This cover closes the front of a wall-mounted electrical box that is hosed down and knocked (5 J). Datum: centre of the box's rim, z outward, mm.
- The box is 193 x 243 at the rim, with 9 mm bevels at its corners.
- A tongue 2 wide and 12.3 high stands on the rim. Its inner face follows crossed rectangles, 173 x 152 and 137 x 223. It has to press a 4 mm foam ring to 2.7.
- M4 threads at (±84, ±105), 8 deep from the rim. An electrician on a ladder must not lose the screws.
- A 16 mm threaded lamp at (0, 76.5) and a 19 mm key switch with flats 17 apart at (0, -90.5). Both seal on the front face and have nuts behind. The switch must not turn.
- A faceplate lies against the front face at z 18.
- Volume: 4,000 a year.

Polycarbonate V0 takes the knock and insulates; injection moulding forms groove, ribs and seats together. The front is 3 mm thick, so with the face at z 18 the groove's floor is at 15. The 12.3 tongue then leaves the 2.7 that the foam needs.

Two walls form the groove, with about 1.2 of play on each side of the tongue. Inside them, ribs 15 deep stiffen the front between its screws. They are 1.6 thick at the free edge and 2 at the root, thinner than the front, to limit sink marks.

The screw heads sit in wells 9 deep. Under each head is a 1.5 mm web with a 3.7 hole. A screw with a waisted shank is turned through the web once, and its thread then can't fall back out.

The lamp's hole is 16.3. The switch's is 19.3 with flats 17.3 apart, which hold it while the key turns.

The part in FreeCAD (millimetres):

```python
"""Lid."""

import math
import FreeCAD as App
import Part
from FreeCAD import Vector

LAMP_Y = 76.5
LAMP_D = 16
SWITCH_Y = -90.5
SWITCH_D = 19
SWITCH_FLATS = 17
BOX_X = 96.5
BOX_Y = 121.5
RECESS = 7
BEVEL = 9
WALL, RIB, DRAFT, PIN_DRAFT, LID_H = 3, 2, 0.75, 0.6, 18
ROOT_R = 1.1  # at the roots of walls, ribs and bosses
SIDE_X = BOX_X - RECESS
SIDE_Y = BOX_Y - RECESS
NOTCH_X, NOTCH_Y, NOTCH_R, ROOM_R = 68.5, 76, 5.5, 4  # the seal passes inside the lid's screws
TONGUE_W = 2
GROOVE_PLAY = 1.2
LID_SCREW = (84, 105)
M4_HOLE = 4.5
LID_SEAT, KEEPER_T, KEEPER_D = 9, 1.5, 3.7  # a web that keeps each waisted screw in the lid


def four(x, y):
    return [(x, y), (-x, y), (-x, -y), (x, -y)]


def posts(places, d, z, h):
    """Drafted bosses or cored holes: d across at level z, narrowing over the signed height h."""
    end_r = d / 2 - abs(h) * math.tan(math.radians(PIN_DRAFT))
    return [Part.makeCone(d / 2, end_r, abs(h), Vector(x, y, z), Vector(0, 0, math.copysign(1, h))) for x, y in places]


def level(edges, z):
    """Those edges that lie at one height."""
    return [edge for edge in edges if all(abs(v.Z - z) < 0.01 for v in edge.Vertexes)]


def wire(corners, z, inset=0):
    """A closed wire at level z round counterclockwise corners (x, y, radius), moved inwards by inset."""
    arcs = []
    for before, (x, y, r), after in zip(corners[-1:] + corners[:-1], corners, corners[1:] + corners[:1]):
        corner = Vector(x, y, z)
        u = (corner - Vector(before[0], before[1], z)).normalize()
        v = (Vector(after[0], after[1], z) - corner).normalize()
        side = 1 if u.cross(v).z > 0 else -1  # -1 at a notch
        centre = corner + (v - u).normalize() * (2 * r / (u + v).Length)
        rays = (Vector(u.y, -u.x, 0) * side, (u - v).normalize(), Vector(v.y, -v.x, 0) * side)
        arcs.append([centre + ray * (r - side * inset) for ray in rays])
    edges = []
    for arc, following in zip(arcs, arcs[1:] + arcs[:1]):
        edges += [Part.Arc(*arc).toShape(), Part.LineSegment(arc[2], following[0]).toShape()]
    return Part.Wire(edges)


def drafted(corners, z, h):
    """A solid on the outline at level z, narrowing over the signed height h."""
    inset = abs(h) * math.tan(math.radians(DRAFT))
    return Part.makeLoft([wire(corners, z), wire(corners, z + h, inset)], True, True)


def quartered(*corner):
    """An outline that is symmetric both ways, from the points of one corner."""
    half = [*corner, *[(-x, y, r) for x, y, r in reversed(corner)]]
    return half + [(-x, -y, r) for x, y, r in half]


def lid_outline(inset):
    return quartered((BOX_X - inset, BOX_Y - BEVEL - inset / 2, RIB), (BOX_X - BEVEL - inset / 2, BOX_Y - inset, RIB))


def room(grow=0):
    """The sealed room's outline at the rim, or so much outside it."""
    room_r, notch_r = max(ROOM_R + grow, WALL / 2), max(NOTCH_R - grow, WALL / 2)
    return quartered(
        (SIDE_X - WALL + grow, NOTCH_Y + grow, room_r),
        (NOTCH_X + grow, NOTCH_Y + grow, notch_r),
        (NOTCH_X + grow, SIDE_Y - WALL + grow, room_r),
    )


def rectangle(x0, y0, x1, y1):
    return [(x, y, WALL / 2) for x, y in ((x0, y0), (x1, y0), (x1, y1), (x0, y1))]


hollow, groove = LID_H - WALL, TONGUE_W + GROOVE_PLAY
lid = drafted(lid_outline(0), 0, LID_H)
lid = lid.cut(drafted(lid_outline(RIB), 0, hollow))

# two walls with the gasket's groove between them
lid = lid.fuse(drafted(room(groove + RIB), hollow, -hollow)).removeSplitter()
lid = lid.cut(drafted(room(groove), 0, hollow))
lid = lid.fuse(drafted(room(-GROOVE_PLAY), hollow, -hollow)).removeSplitter()

# between the ribs
corner = room(-GROOVE_PLAY - RIB)[:3]
side, end = corner[0][0], corner[2][1]
fields = [
    [(30.8, 50.8, WALL / 2), (side, 50.8, WALL / 2), *corner, (30.8, end, WALL / 2)],
    rectangle(30.8, 0.8, side, 49.2),
]
fields += [[(-x, y, r) for x, y, r in reversed(field)] for field in fields]
fields += [rectangle(-29.2, 50.8, 29.2, end), rectangle(-29.2, 0.8, 29.2, 49.2)]
fields += [[(-x, -y, r) for x, y, r in field] for field in fields]
lid = lid.cut([drafted(field, 0, hollow) for field in fields])

lid = lid.fuse(posts(four(*LID_SCREW), 13.5, hollow, LID_SEAT - RIB - hollow) + posts(four(*LID_SCREW), 9.5, LID_SEAT - 1, 1 - LID_SEAT))
lid = lid.removeSplitter()
lid = lid.makeFillet(ROOT_R, level(lid.Edges, hollow))
lid = lid.cut(posts(four(*LID_SCREW), 9.5, LID_H, LID_SEAT - LID_H) + posts(four(*LID_SCREW), M4_HOLE, 0, LID_SEAT - KEEPER_T))

# two flats keep the switch from turning
flats = SWITCH_FLATS + 0.3
switch = Part.makeCylinder(SWITCH_D / 2 + 0.15, LID_H, Vector(0, SWITCH_Y, 0))
switch = switch.common(Part.makeBox(flats, 2 * SWITCH_D, LID_H, Vector(-flats / 2, SWITCH_Y - SWITCH_D, 0)))
lamp = Part.makeCylinder(LAMP_D / 2 + 0.15, LID_H, Vector(0, LAMP_Y, 0))
keepers = [Part.makeCylinder(KEEPER_D / 2, LID_H, Vector(x, y, 0)) for x, y in four(*LID_SCREW)]
lid = lid.cut([switch, lamp] + keepers)

result = lid
Part.show(result)
```
